This part insulates the live metal of a four-wire terminal block and holds it on a 35 mm top-hat rail with lips of 1 or 1.5 mm, fitted by hand and freed with a screwdriver. With x from the block's middle and z from the top of the lips, the rail's centre is at x = 6.7 mm, and a copper bar of 76.2 x 5.3 x 1 mm lies centred with its underside at z = 10.3, or 10.6 beyond x = ±17.5. Clamps with looped springs stand on the bar at x = ±19.3 and ±32.8; each loop has an inner radius of 1.6 and its centre 2.2 further inward, at z = 13.5. At each clamp a web rises from one long edge of the bar, 5.3 long outward, with its top at z = 18.7 to 19.3, and a 1 mm tongue is folded back from its inner end. The spring's tail lies on the web, and its window takes the tongue's neck and the wire. Wires up to 3.6 mm thick come from above about 2.5 outward of each clamp, a 3.5 x 0.5 blade 4.7 inward, a jumper at x = 6.7 and a 10 mm marker at -6.6. Any wire may be pulled up with 60 N. Like blocks stand against both sides, at most 7 mm apart, at 550 V and up to 105 °C, and one facing the wrong way must show. An end plate with pegs closes the row. Yearly need: 1,000,000, to V-0.

The copper has to go in, and blocks stand side by side, so I leave one side open and let the next block's back close it. That saves a lid on every block but the last of a row: there the copper would lie bare, so its open side needs an end plate, and four holes take the plate's pegs. Injection-moulded PA6 V0 suits the volume and gives a springy latch. Pockets 5.4 mm deep leave a 0.6 mm back wall in a 6 mm body.

The bar's slot has 0.2 mm of play, and six tapered ribs stand 0.2 mm into the bar to take it up. Each spring loop goes round a post with a 2.5 mm foot. Wire entries narrow from 4.8 to 3.8 mm.

A fixed hook reaches 1.3 mm behind one lip and a latch 1 mm behind the other. A 60 N pull at the far left wire, 59 mm from the hooked lip edge, puts 60 x 59 / 35 = about 100 N on the latch. A strap leads from it to a screwdriver pocket. A 1.8 mm key keeps a reversed neighbour visibly apart where two open sides meet. Thick places are cored from behind.

CAD program (CadQuery, mm):

```python
"""Housing."""

import math

import cadquery as cq

RAIL_W = 35
RAIL_T = 1
RAIL_X = 6.7
LENGTH, WIDTH, HEIGHT = 86, 6, 29
END = LENGTH / 2
TOP_END, SHOULDER_Z, BELLY_Z = 38.6, 21.6, 6.7
DRAFT = 0.5
DEPTH = 5.4  # leaves a back wall of 0.6
GROOVE_DEPTH, GROOVE_STEP = 2.2, 0.6
CORING_DEPTH, SHOULDER_CORE = 2.5, [(38.1, 24.6), (40.4, 24.6), (38.1, 28.4)]  # in the back
TONGUES = (19.3, 32.8)
ENTRY_X, SADDLE, SADDLE_R = -2.25, 0.35, 7
ENTRY = [(ENTRY_X, HEIGHT, 4.8), (-2.4, 24, 4.4), (-2.65, 22, 3.85), (-2.65, 20, 3.8)]  # x, z, diameter
TOOL_X, TOOL_SLOT = 4.7, (4.2, 3.8)  # for a blade 3.5 x 0.5, ISO 2380; its inner wall leads the tip behind the spring's knee
POST_FOOT_D, POST_W, POST_HEAD_D, POST_HEAD_Z = 2.5, 1.5, 1.9, 18.5
MARKER_X, MARKER_RIB_Z, PIP_Y, PIP_D = -6.6, 28.1, 5.2, 1.4
MARKER_NOTCH = [(4.8, HEIGHT), (5.1, 27.5, 0.3), (4.6, 27.2)]
JUMPER_X, JUMPER_Y, FLOOR_SLOT = RAIL_X, 2.6, (3.6, 2.6)
SHAFT_W, SHAFT_FLOOR, SHAFT_SILL, CHAMBER_Z = 8.3, 18.2, 24.9, 16.4
PAD, PAD_Z = (5.1, 1.7), 12.7
WELL_Z, RIB_PITCH, RIB_W, RIB_H, RIB_FRONT = 3.8, 13.7, 1.3, 5.2, 2.5
PEG_HOLES, PEG_R = [(39.2, 23, 2.4, 1.7), (12.2, 13.2, 1.5, 2)], 0.65  # x, z, wide, high
PEG_DEPTH = 4.5  # for an end plate's pegs
KEY_Z, KEY_H = (3.6, 7), 1.8  # key on the open side: it butts on the rim of a neighbour that faces the wrong way
KEY_PLAY = 0.2  # in its socket in the back
BAR_PLAY = 0.2  # over the bar and beside each web
CRUSH_RIBS, CRUSH, CRUSH_L = (12.5, 26.3), 0.2, 4.3  # x, interference on the bar, length
GUIDE_PLAY, GUIDE_TAPER = 0.05, 10  # block on the back wall that faces each web
RECESS, LIP_SLOT, NOSE_REACH, HOOK_REACH = 35.4, 1.6, 1, 1.3  # reach: behind a seated lip
WEDGE_L, WEDGE_H = 0.3, 0.2  # in each slot: it draws a 1.0 lip onto the seat, and a 1.5 lip bears on its end
LATCH_PRELOAD = 0.2  # the latch is drawn as moulded; the rail holds it back by this much
FOOT_END, HOOK_BACK, SOLE_Z = -43.8, 27.1, -4.1
FINGER = [(-17.7, BELLY_Z, 0.3), (-15.45, -0.7, 0.9), (-13.9, -0.7, 0.8), (-13.7, BELLY_Z, 0.3)]  # the latch's stop
FINGER_HOLLOW = [(-16.9, 6.6), (-14.8, -1.3, 0.2), (-14.7, 6.6)]
TEETH_DEPTH = 2
BEADS, BEAD_D = [(-33.8, -3.8), (-20.1, -3.4)], 1.1
BAR_T = 1
BAR_FRONT = 0.1
BAR_Z = 10.3
JOGGLE_X = 15.8
JOGGLE = 0.3
LEDGE_Z = BAR_Z + JOGGLE
WEB_W, WEB_LOW, WEB_TOP = 5.3, 18.7, 19.3
BAR_END = TONGUES[1] + WEB_W
JUMPER_SLOT = (5.5, 1.2)  # the jumper's slot in the copper bar, which keeps 4.1 mm2 beside it
SPRING_T = 0.32
BOW_X = 2.2
BOW_R = 1.6
BOW_Z = LEDGE_Z + BAR_T + BOW_R + SPRING_T
WINDOW_W = 3.7
CLAMP_Y = BAR_FRONT + BAR_T + WINDOW_W / 2  # entry, window and neck share this middle
CLAMPS = [cq.Location(cq.Vector(side * x, CLAMP_Y, 0), cq.Vector(0, 0, 1), 90 + 90 * side)
          for side in (-1, 1) for x in TONGUES[::side]]


def outline(corners):
    """Side view through corners (x, z) or (x, z, radius), as a plate from y = 0 to y = 1."""
    points = [cq.Vector(corner[0], 0, corner[1]) for corner in corners]
    face = cq.Face.makeFromWires(cq.Wire.makePolygon(points, close=True))
    for x, z, radius in (corner for corner in corners if len(corner) == 3):
        nearest = min(face.Vertices(), key=lambda vertex: (vertex.Center() - cq.Vector(x, 0, z)).Length)
        face = face.fillet2D(radius, [nearest])
    return cq.Workplane(obj=cq.Solid.extrudeLinear(face, cq.Vector(0, 1, 0)))


def both_sides(centre, half):
    """Corners of a symmetric outline: the right half about its centre, then back along the left."""
    return [(centre + x, *rest) for x, *rest in half] + [(centre - x, *rest) for x, *rest in half[::-1]]


def rim_path(wire):
    """Start, middle and end of each edge of a side view's rim, as x + z * 1j, in anticlockwise order."""
    edges = [[complex(p.x, p.z) for p in (edge.positionAt(0), edge.positionAt(0.5), edge.positionAt(1))]
             for edge in wire.Edges()]
    path = [edges.pop(0)]
    while edges:
        tail = path[-1][2]
        edge = min(edges, key=lambda e: min(abs(e[0] - tail), abs(e[2] - tail)))
        edges.remove(edge)
        path.append(edge if abs(edge[0] - tail) < abs(edge[2] - tail) else edge[::-1])
    area = sum((a.conjugate() * m + m.conjugate() * b).imag for a, m, b in path)
    return path if area > 0 else [edge[::-1] for edge in path[::-1]]


def section(path, y, inset):
    """Wire along a rim's path at depth y, with each edge moved inward by the inset."""
    normals = []
    for a, m, b in path:
        along = (b - a) / abs(b - a)
        first = ((m - a) / abs(m - a)) ** 2 * along.conjugate()
        last = ((b - m) / abs(b - m)) ** 2 * along.conjugate()
        normals.append((1j * first, 1j * along, 1j * last))
    corners = []
    for i, (a, _, _) in enumerate(path):
        before, after = normals[i - 1][2], normals[i][0]
        corners.append(a + inset * (before + after) / (1 + (before * after.conjugate()).real))
    edges = []
    for i, (a, m, b) in enumerate(path):
        start, middle, end = [cq.Vector(p.real, y, p.imag) for p in
                              (corners[i], m + inset * normals[i][1], corners[(i + 1) % len(path)])]
        if abs(m - (a + b) / 2) < 1e-6:
            edges.append(cq.Edge.makeLine(start, end))
        else:
            edges.append(cq.Edge.makeThreePointArc(start, middle, end))
    return cq.Wire.assembleEdges(edges)


def drafted(plate, start, stop, angle=DRAFT):
    """A plate's side view from y = start to y = stop, narrowing by the draft."""
    inset = abs(stop - start) * math.tan(math.radians(angle))
    face = plate.faces("<Y").val()
    prisms = []
    for wire, side in [(face.outerWire(), 1)] + [(inner, -1) for inner in face.innerWires()]:
        path = rim_path(wire)
        prism = cq.Solid.makeLoft([section(path, start, 0), section(path, stop, side * inset)], True)
        prisms.append(cq.Workplane(obj=prism))
    body, *holes = prisms
    for hole in holes:
        body = body.cut(hole)
    return body


def lip_slot(side, reach, preload=0):
    """Corners under one of the rail's lips: from the slot's wall over its wedge to the tip of its land."""
    edge, wall = RAIL_W / 2, (RECESS + LATCH_PRELOAD) / 2
    corners = [(wall, (wall - edge) * WEDGE_H / WEDGE_L - RAIL_T, 0.4), (edge - WEDGE_L, -RAIL_T - WEDGE_H),
               (edge - WEDGE_L, -LIP_SLOT, 0.1), (edge - reach, -LIP_SLOT, 0.1)]
    return [(RAIL_X + side * (x - preload), *rest) for x, *rest in corners]


def housing_profile():
    """Side view of the housing with its foot."""
    marker_seat = [*MARKER_NOTCH, (3.1, 27.7, 0.2), (2.7, 27.3, 0.2), (3.1, 26.8), (3.1, 26, 0.2), (0.45, 26, 0.2),
                   (0.45, 26.8), (0.85, 27.2), (0.8, MARKER_RIB_Z)]
    ends = both_sides(0, [(END, BELLY_Z, 0.8), (END, SHOULDER_Z, 1), (TOP_END, HEIGHT, 0.5)])
    nose, claw = lip_slot(-1, NOSE_REACH, LATCH_PRELOAD), lip_slot(1, HOOK_REACH)
    latch = [(-9.75, BELLY_Z, 0.5), (-10.55, 3.8, 3), (-12.45, 1.6, 1.5), (-12.55, -1.3, 2), (-11.85, -2.4, 0.8), (-12.4, -3.3, 0.7),
             (-14, -3.3), (-14, SOLE_Z), (-10.6, SOLE_Z, 1.5), *nose[::-1], (nose[0][0], -0.2, 0.8), (-9.9, 2, 5), (-8.65, 6.1, 0.45)]
    seat = [(-6.3, 3.8, 0.4), (-9.2, 0.7, 0.4), (-8.9, 0), (16.2, 0), (16.2, 0.75), (20.4, 0.75, 0.4), (20.9, 0)]
    hook = [(23.4, 0), (23.6, 0.3), (claw[0][0], 0.3, 0.25), *claw, (23.3, SOLE_Z, 0.6), (HOOK_BACK, SOLE_Z, 0.6), (HOOK_BACK, BELLY_Z, 0.3)]
    strut_and_pocket = [(-39.8, BELLY_Z), (-40.55, BELLY_Z), (-41.45, -3.3, 0.6), (-42.9, -3.3, 0.6), (-42.9, -2.1, 0.5),
                        (-42.3, -1.6, 0.2), (-43.1, 0.3, 0.3), (FOOT_END, 0.3, 0.3), (FOOT_END, SOLE_Z, 0.6), (-40.8, -4.4)]
    roots = cq.selectors.BoxSelector((-41, 0, BELLY_Z - 0.1), (-39.5, 1, BELLY_Z + 0.1))
    profile = (
        outline(ends[:3] + both_sides(MARKER_X, marker_seat) + ends[3:] + FINGER + latch + seat + hook)
        .union(outline(strut_and_pocket))
        .edges("|Y").edges(roots).fillet(0.4)
    )
    strap = (  # strap by which a screwdriver in the pocket draws the latch back
        cq.Workplane("XZ")
        .moveTo(-14, -3.3)
        .threePointArc((-30, -3.9), (-41.1, -3.6))
        .lineTo(*strut_and_pocket[-1])
        .threePointArc((-30, -4.7), (-14, SOLE_Z))
        .close()
        .extrude(-1)
    )
    profile = profile.union(strap)
    for x, z in BEADS:  # each with its seam down in the strap
        plane = cq.Plane(origin=(x, 0, z), xDir=(0, 0, -1), normal=(0, -1, 0))
        profile = profile.union(cq.Workplane(plane).circle(BEAD_D / 2).extrude(-1))
    return profile.cut(outline([(-7.7, 1, 0.5), (-3.3, 1, 0.4), (-5.5, 3.1, 0.5)]))  # eye of the seat's brace


def live_room():
    """Side view of the room for bar and springs, open down to the back wall."""
    wall, left, right = -WEB_W - BAR_PLAY, JUMPER_X - SHAFT_W / 2, JUMPER_X + SHAFT_W / 2
    roof = BAR_Z + BAR_T + BAR_PLAY
    blade_seat = [(5.1, LEDGE_Z), (5.1, 13.5, 1)]  # upright, so that a screwdriver pushed home stays
    clamp_room = [(wall, LEDGE_Z), *blade_seat, (7.1, 17.2, 1.5), (6.9, 21.5), (6, 21.5), (2.6, 25.1), (2.5, 21.3), (1.9, 21.3),
                  (1.5, 24), (-1.1, 22.5, 1), (-1.4, 21.3, 0.3), (-7.2, 20), (-7.2, 17.9), (wall, 18.3, 0.3)]
    bar_slot = [(JOGGLE_X + 0.4, BAR_Z), (JOGGLE_X + 2, LEDGE_Z), (BAR_END, LEDGE_Z), (BAR_END, roof + JOGGLE),
                (JOGGLE_X, roof + JOGGLE), (JOGGLE_X, roof)]
    chambers = [(-10.2, roof), (right, roof), (right, CHAMBER_Z, 0.2), (left, CHAMBER_Z, 0.2), (left, 12.3, 0.3), (1.6, 12.3, 0.3),
                (1.6, CHAMBER_Z, 0.2), (0.6, CHAMBER_Z), (0.6, 25.3, 0.2), (-11.4, 25.3, 0.6), (-11.4, 14.9, 0.2), (-10.2, 14.9, 0.9)]
    well = [(7.9, WELL_Z), (12.6, 8.5), (12.6, LEDGE_Z)]  # for a jumper's blade
    rib_heads = ([(-0.9, 8.4), (0.6, 8.4), (0.6, 9.3), (-0.9, 9.3)],
                 [(right, BAR_Z), (right, 9.1), (12.8, 9.1), (12.8, 8.4), (14.3, 8.4), (14.3, BAR_Z)])
    # post: the bow wraps round its foot, and its head backs up the window's stop
    half = POST_W / 2
    foot_top = BOW_Z + math.sqrt((POST_FOOT_D / 2) ** 2 - half ** 2)
    head_low = POST_HEAD_Z - math.sqrt((POST_HEAD_D / 2) ** 2 - half ** 2)
    post = (
        cq.Workplane("XZ", origin=(BOW_X, 0, 0))
        .moveTo(half, foot_top)
        .threePointArc((0, BOW_Z - POST_FOOT_D / 2), (-half, foot_top))
        .lineTo(-half, head_low)
        .threePointArc((0, POST_HEAD_Z + POST_HEAD_D / 2), (half, head_low))
        .close()
        .extrude(-1)
    )
    clamp = outline(clamp_room).cut(post)
    room = (
        clamp.translate((-TONGUES[0], 0, 0))
        .union(clamp.translate((-TONGUES[1], 0, 0)))
        .mirror("YZ", union=True)
        .union(outline(both_sides(0, bar_slot)))
        .union(outline(chambers))
        .union(outline(both_sides(JUMPER_X, well)))
    )
    for head in rib_heads:
        room = room.cut(outline(head))
    feet = (  # round feet of the ribs
        cq.Workplane("XZ", origin=(JUMPER_X, 0, WELL_Z))
        .rarray(RIB_PITCH, 1, 2, 1)
        .slot2D(1.9, RIB_W + 0.1, 90)
        .extrude(-1)
    )
    return room.cut(feet)


def groove():
    """Side view of the creepage groove round the live room."""
    end = [(39.2, 9.1, 0.3), (39.2, 16.4, 0.4), (40.7, 16.4, 0.2), (40.7, SHOULDER_Z, 0.7), (42.2, SHOULDER_Z, 0.7), (42.2, 7.6, 0.3)]
    lower = [(22.5, 7.6, 0.4), (22.5, 6.7), (24.3, 3.5), (24.3, 1.6, 0.7), (16.3, 1.6), (15.7, 1), (-2.1, 1), (-8.8, 7.6)]
    upper = both_sides(JUMPER_X, [(-14.7, 9.1), (-8.3, 2.7)])
    return outline(end + lower + [(-x, *rest) for x, *rest in end[::-1]] + upper)


def over_latch():
    """The stretch of the groove that steps back above the latch."""
    return outline([(-14, 3), (-7.9, 3), (-0.9, 10), (-14, 10)])


def back_coring():
    """Groove, finger and shoulders are cored from the back for even walls, and a socket takes the next block's key"""
    low, high = KEY_Z[0] - KEY_PLAY, KEY_Z[1] + 1
    socket = outline([(22, low), (HOOK_BACK + 1, low), (HOOK_BACK + 1, high), (22, high)])
    coring = (
        drafted(groove(), WIDTH, WIDTH - CORING_DEPTH)
        .union(drafted(outline(FINGER_HOLLOW), WIDTH, WIDTH - CORING_DEPTH))
        .cut(drafted(over_latch(), 0, WIDTH - CORING_DEPTH + GROOVE_STEP))
        .union(drafted(socket, WIDTH, WIDTH - KEY_H - KEY_PLAY))
    )
    for side in (-1, 1):
        shoulder = outline([(side * x, z, 0.4) for x, z in SHOULDER_CORE[::side]])
        coring = coring.union(drafted(shoulder, WIDTH, WIDTH - PEG_DEPTH))
    return coring


def jumper_shaft(floor):
    """Side view of the shaft above a height, with a marker seat at its mouth."""
    return outline(both_sides(JUMPER_X, [*MARKER_NOTCH, (SHAFT_W / 2, MARKER_NOTCH[-1][1]), (SHAFT_W / 2, floor)]))


def top_openings():
    """Wire entries, tool slots and the slot in the jumper shaft's floor."""
    circles = [cq.Wire.makeCircle(diameter / 2, cq.Vector(x, 0, z), cq.Vector(0, 0, 1)) for x, z, diameter in ENTRY]
    pair = (
        cq.Workplane("XY", origin=(TOOL_X, 0, HEIGHT))
        .rect(*TOOL_SLOT)
        .extrude(ENTRY[-1][1] - HEIGHT, taper=DRAFT)
        .union(cq.Workplane(obj=cq.Solid.makeLoft(circles, True)))
    )
    openings = (
        cq.Workplane("XY", origin=(JUMPER_X, JUMPER_Y, HEIGHT))
        .rect(*FLOOR_SLOT)
        .extrude(CHAMBER_Z - 0.1 - HEIGHT, taper=DRAFT)
    )
    for clamp in CLAMPS:
        openings = openings.union(cq.Workplane(obj=pair.val().moved(clamp)))
    return openings


def crush_rib():
    """A cone that lies half in a wall and grows toward the back, until it stands into the bar"""
    return cq.Workplane(obj=cq.Solid.makeCone(BAR_PLAY + CRUSH, BAR_PLAY / 2, CRUSH_L, cq.Vector(0, 0, 0), cq.Vector(0, -1, 0)))


teeth = outline([(11.2, 0.5), (16.4, -1.9, 0.5), (16.9, -0.7), (18.1, -2.1, 0.6), (18.9, -0.9), (19, 0.1), (20.2, 0.9),
                 (19.5, 0.9), (16.9, -0.4), (15.9, 0.5)])  # they reach into the trough and leave room for the deep rail's wall
key = outline([(22.6, KEY_Z[1]), (24.3, KEY_Z[0]), (HOOK_BACK, KEY_Z[0]), (HOOK_BACK, KEY_Z[1])])
pockets = [(live_room(), DEPTH), (jumper_shaft(SHAFT_FLOOR), DEPTH), (jumper_shaft(SHAFT_SILL), WIDTH), (groove(), GROOVE_DEPTH),
           (groove().intersect(over_latch()), GROOVE_DEPTH + GROOVE_STEP), (outline(FINGER_HOLLOW), GROOVE_DEPTH)]
pockets += [(outline(both_sides(side * x, [(wide / 2, z - high / 2, PEG_R), (wide / 2, z + high / 2, PEG_R)])), PEG_DEPTH)
            for x, z, wide, high in PEG_HOLES for side in (-1, 1)]
roof, wall = BAR_Z + BAR_T + BAR_PLAY, -WEB_W - 2 * BAR_PLAY
over_bar, by_tongue = LEDGE_Z + BAR_T + GUIDE_PLAY, -BAR_T - GUIDE_PLAY
guide = outline([(wall, over_bar), (by_tongue, over_bar), (by_tongue, WEB_TOP), (wall, WEB_LOW)])
rib = crush_rib()

housing = (
    drafted(housing_profile(), 0, WIDTH)
    .union(drafted(teeth, 0, TEETH_DEPTH))
    .union(drafted(key, 0, -KEY_H))
)
for pocket, depth in pockets:
    housing = housing.cut(drafted(pocket, 0, depth))
housing = housing.cut(back_coring()).cut(top_openings())

# a shallow saddle across each wire entry
for x, z in both_sides(0, [(x - ENTRY_X, HEIGHT + SADDLE_R - SADDLE) for x in TONGUES]):
    housing = housing.cut(cq.Workplane("XZ", origin=(x, 0, z)).circle(SADDLE_R).extrude(-WIDTH))

# ribs under the bar
housing = housing.union(
    cq.Workplane("XZ", origin=(JUMPER_X, DEPTH, WELL_Z + RIB_H / 2))
    .rarray(RIB_PITCH, 1, 2, 1)
    .rect(RIB_W, RIB_H)
    .extrude(DEPTH - RIB_FRONT)
)

# pad behind a jumper's blade
housing = housing.union(
    cq.Workplane("XZ", origin=(JUMPER_X, DEPTH, PAD_Z))
    .rect(*PAD)
    .extrude(DEPTH - JUMPER_Y - JUMPER_SLOT[1] / 2)
    .edges("|Y")
    .fillet(0.3)
)

# guides hold the bar down, back each tongue and carry the tail's rear edge
block = drafted(guide, DEPTH, CLAMP_Y + WINDOW_W / 2, GUIDE_TAPER)
for x in TONGUES:
    left_block = block.translate((-x, 0, 0))
    housing = housing.union(left_block).union(left_block.mirror("YZ"))

crush_places = [(side * x, DEPTH, roof + (JOGGLE if x > JOGGLE_X else 0)) for x in CRUSH_RIBS for side in (-1, 1)]
crush_places += both_sides(0, [(BAR_END + BAR_PLAY, DEPTH, LEDGE_Z + 0.7 * BAR_T)])  # these centre the bar
for place in crush_places:
    housing = housing.union(rib.translate(place))

# pip on the marker rib
pip = (
    cq.Workplane("XY", origin=(MARKER_X, PIP_Y, HEIGHT))
    .circle(PIP_D / 2)
    .extrude(MARKER_RIB_Z - 0.3 - HEIGHT)
    .faces(">Z")
    .edges()
    .fillet(0.5)
)
housing = housing.union(pip)

result = housing
```
